A robot's shoulder motor sticks out level from a cast wall and needs a guard against knocks and falling spray dust. Datum: the motor's axis, and the machined seat on the wall.

- The motor is 174 mm square at its flange. Its stator ends 175 mm from the seat.
- Brake and encoder, behind that, stay open for service.
- Power and encoder plugs leave downward, 153 and 251 mm from the seat, so the underside must be open.
- The seat has four M6 threads, 118 mm to each side of the axis and 32 mm above and below it.
- A grease plug in a 15 mm spot face sits 118 mm above the axis and must stay reachable.
- The guard carries only its own weight, on a moving turret.
- 400 a year.

The motor needs covering on three sides only, so one sheet bent to an upside-down U does it without a weld. I laser-cut it from 3 mm DC01 steel. It is 204 mm wide outside, which leaves 12 mm beside the flange, and 181 mm long, just past the stator.

The roof is 102 mm above the axis, clear of the grease plug. The walls stop 45 mm below the axis and leave the plugs free.

Two tabs, 90 mm high, turn outward onto the seat and take the four screws. They are folded first, then the walls. Everywhere else the sheet begins 9 mm off the seat, so the tab bends and the roof bends never run into each other. That leaves a slot along the wall: this is a guard, not a seal. Inside bend radii are 3 mm, equal to the sheet.

CAD program (build123d, mm):

```python
"""Shoulder hood."""

import math
from dataclasses import dataclass, replace
from build123d import *

WAYS = {"+X": (1, 0, 0), "-X": (-1, 0, 0), "+Y": (0, 1, 0), "-Y": (0, -1, 0), "+Z": (0, 0, 1), "-Z": (0, 0, -1)}
MIDDLE = ((0, 0),)
PITCH = {3: 0.5, 4: 0.7, 5: 0.8, 6: 1, 8: 1.25, 10: 1.5, 12: 1.75, 16: 1.5, 20: 2.5}  # M16 is the fine thread of sockets and unions
CLEARANCE = {3: 3.4, 4: 4.5, 5: 5.5, 6: 6.6, 8: 9, 10: 11, 12: 13.5}
COUNTERBORE = {3: 6.5, 4: 8, 5: 10, 6: 11, 8: 15, 10: 18, 12: 20}
DRILL_POINT = 140
STOCK = 3  # left on cast faces for machining
CORD = 2  # of all O-rings


def at(x=0, y=0, z=0, up="+Z", across=None):
    """A place whose own z points along up."""
    return Plane((x, y, z), WAYS[across or ("+Y" if up[1] == "X" else "+X")], WAYS[up]).location


def polar(radius, angle, centre=(0, 0)):
    return centre[0] + radius * math.cos(math.radians(angle)), centre[1] + radius * math.sin(math.radians(angle))


def grid(xs, ys):
    return tuple((x, y) for x in xs for y in ys)


@dataclass(frozen=True)
class Holes:
    """Drilled, tapped or reamed holes under place; sink is a counterbore (diameter, height) above it."""
    place: Location
    spots: tuple
    d: float
    depth: float
    kind: str = "drilled"
    sink: tuple = ()

    @property
    def drill(self):
        """Diameter and full depth of the drill."""
        if self.kind == "tapped":
            return self.d - PITCH[self.d], self.depth + 2 * PITCH[self.d]
        return (round(self.d) - (0.2 if self.d <= 13 else 0.25), self.depth + 1) if self.kind == "reamed" else (self.d, self.depth)


@dataclass(frozen=True)
class Seat:
    """A bore under place with a lead-in; cored is the hole that is there before it is cut."""
    place: Location
    d: float
    depth: float
    cored: float = 0
    lead: float = 0.5


@dataclass(frozen=True)
class Facing:
    """A machined face, open at both ends of its length; where its -x end is shut by a wall, corner is the radius there."""
    place: Location
    length: float
    width: float
    stock: float = STOCK
    corner: float = 0


@dataclass(frozen=True)
class Groove:
    """A groove under place that squeezes an O-ring of that bore by a fifth."""
    place: Location
    bore: float

    @property
    def sizes(self):
        """Inner and outer diameter, and depth."""
        return self.bore - 0.6, self.bore + 2 * CORD + 0.6, 0.8 * CORD


@dataclass(frozen=True)
class Channel:
    """A groove for an O-ring along the band round these circles."""
    place: Location
    circles: tuple
    width, depth = CORD + 0.6, 0.8 * CORD


@dataclass(frozen=True)
class Undercut:
    """A circlip's groove under place, in the wall of a bore."""
    place: Location
    bore: float
    d: float
    width: float


@dataclass(frozen=True)
class Bolts:
    """A bolted joint. The heads bear on place, sunk by sink; the thread begins grip under them."""
    place: Location
    spots: tuple
    size: int
    length: float
    grip: float
    sink: float = 0
    head: str = "ISO4762"
    through: float = 0  # the wall, where the thread goes right through it

    @property
    def clear(self):
        return Holes(self.place, self.spots, CLEARANCE[self.size], self.grip + 0.5, sink=(COUNTERBORE[self.size], self.sink) if self.sink else ())

    @property
    def threads(self):
        return Holes(self.place * Pos(Z=-self.grip), self.spots, self.size, (self.through or self.length - self.grip) + 2 * PITCH[self.size], "tapped")


def within(frame, *features):
    """Features of the product, as the piece that stands at frame has them."""
    return [replace(feature, place=frame.inverse() * feature.place) for feature in features]


SHOULDER_AHEAD, SHOULDER_HEIGHT = 150, 565
SHOULDER = Pos(-SHOULDER_AHEAD, 0, SHOULDER_HEIGHT)
HOOD_SHEET = 3
BEND_R = 3
BEND_RELIEF = 9
HOOD_SEAT = 75
HOOD_HALF, HOOD_LENGTH, HOOD_DROP, HOOD_TAB = 102, 181, 45, (26, -45, 45)
SHOULDER_HOOD = SHOULDER * at(y=HOOD_SEAT, up="+Y", across="-X")  # y up
HOOD_SCREWS = Bolts(SHOULDER_HOOD * Pos(Z=HOOD_SHEET), grid((-HOOD_HALF - 16, HOOD_HALF + 16), (-32, 32)), 6, 10, grip=HOOD_SHEET)


def corners(points):
    """A polygon (x, y, corner radius), counter-clockwise, as the circles that round its corners; hollow corners get a negative radius."""
    circles = []
    for k, (x, y, radius) in enumerate(points):
        here = Vector(x, y)
        back, on = ((Vector(*points[j % len(points)][:2]) - here).normalized() for j in (k - 1, k + 1))
        centre = here + (back + on) * (radius / abs(back.cross(on).Z))
        circles.append((centre.X, centre.Y, math.copysign(radius, on.cross(back).Z)))
    return tuple(circles)


def tangents(circles):
    """The straight from each circle to the next."""
    lines = []
    for (x0, y0, r0), (x1, y1, r1) in zip(circles, circles[1:] + circles[:1]):
        out = math.degrees(math.atan2(y1 - y0, x1 - x0) - math.acos((r0 - r1) / math.hypot(x1 - x0, y1 - y0)))
        lines.append((polar(r0, out, (x0, y0)), polar(r1, out, (x1, y1))))
    return lines


def outline(circles, inset=0):
    """The face that a band round these circles closes."""
    circles = tuple((x, y, r - inset) for x, y, r in circles)
    with BuildSketch() as sketch:
        if len(circles) == 1:
            with Locations(circles[0][:2]):
                Circle(circles[0][2])
        else:
            lines = tangents(circles)
            with BuildLine():
                for (a, b), (c, _) in zip(lines, lines[1:] + lines[:1]):
                    straight = Line(a, b)
                    if math.dist(b, c) > 0.001:
                        TangentArc(b, c, tangent=straight % 1)
            make_face()
    face = sketch.face()
    return face if face.normal_at().Z > 0 else -face


def spun(section):
    """A body of revolution about z from points (diameter, z)."""
    with BuildPart() as body:
        with BuildSketch(Plane.XZ):
            Polygon(*[(d / 2, z) for d, z in section], align=None)
        revolve(axis=Axis.Z)
    return body.part


def hollow_of(feature):
    """The room that one machined feature leaves, about its own place."""
    if isinstance(feature, Holes):
        drill, deep = feature.drill
        top = [(0, feature.sink[1]), feature.sink, (feature.sink[0], 0)] if feature.sink else [(0, 0)]
        step = [(feature.d, -feature.depth), (drill, -feature.depth)] * (drill != feature.d)
        return spun([*top, (feature.d, 0), *step, (drill, -deep), (0, -deep - point_of(drill))])
    if isinstance(feature, Seat):
        mouth = [(feature.d + 2 * feature.lead, 0)] * bool(feature.lead)
        return spun([(0, 0), *mouth, (feature.d, -feature.lead), (feature.d, -feature.depth), (0, -feature.depth)])
    if isinstance(feature, Groove):
        inner, outer, deep = feature.sizes
        return spun([(inner, 0), (outer, 0), (outer, -deep), (inner, -deep)])
    if isinstance(feature, Undercut):
        return spun([(0, 0), (feature.d, 0), (feature.d, -feature.width), (0, -feature.width)])
    if isinstance(feature, Channel):
        return plate(outline(feature.circles, -feature.width / 2) - outline(feature.circles, feature.width / 2), -feature.depth)
    with BuildPart() as room:
        with BuildSketch() as plan:
            if isinstance(feature, Facing):
                Rectangle(feature.length, feature.width)
                if feature.corner:
                    fillet(plan.vertices().group_by(Axis.X)[0], feature.corner)
            elif 2 * feature.radius < feature.width:
                RectangleRounded(feature.length, feature.width, feature.radius)
            else:
                SlotOverall(feature.length, feature.width)
        extrude(amount=feature.stock + 1 if isinstance(feature, Facing) else -feature.depth)
    return room.part


def point_of(drill):
    """The length of a drill's point; drills over 25 cut a flat floor."""
    return 0 if drill > 25 else drill / 2 / math.tan(math.radians(DRILL_POINT / 2))


def machine(features):
    """Takes faces, seats, pockets and hole patterns from the piece that is being built."""
    for feature in features:
        room = hollow_of(feature)
        with Locations(feature.place), Locations(*getattr(feature, "spots", MIDDLE)):
            add(room, mode=Mode.SUBTRACT)


def plate(face, thick, cuts=()):
    with BuildPart() as piece:
        extrude(face, thick)
        machine(cuts)
    return piece.part


def side(y):
    """The place for outlines in x and z; heights count toward -y."""
    return at(y=y, up="-Y")


outer, inner, reach = BEND_R + HOOD_SHEET, HOOD_HALF - HOOD_SHEET, HOOD_HALF + HOOD_TAB[0]
channel = corners(((inner, -HOOD_DROP, 0), (HOOD_HALF, -HOOD_DROP, 0), (HOOD_HALF, HOOD_HALF, outer), (-HOOD_HALF, HOOD_HALF, outer),
                   (-HOOD_HALF, -HOOD_DROP, 0), (-inner, -HOOD_DROP, 0), (-inner, inner, BEND_R), (inner, inner, BEND_R)))
tab = corners(((inner, 0, outer), (reach, 0, 0), (reach, HOOD_SHEET, 0), (HOOD_HALF, HOOD_SHEET, BEND_R), (HOOD_HALF, BEND_RELIEF, 0), (inner, BEND_RELIEF, 0)))
with BuildPart() as hood:
    extrude(side(HOOD_TAB[2]) * outline(tab), HOOD_TAB[2] - HOOD_TAB[1])
    mirror(about=Plane.YZ)
    extrude(Pos(Z=BEND_RELIEF) * outline(channel), HOOD_LENGTH - BEND_RELIEF)
    machine(within(SHOULDER_HOOD, HOOD_SCREWS.clear))

result = hood.part
```
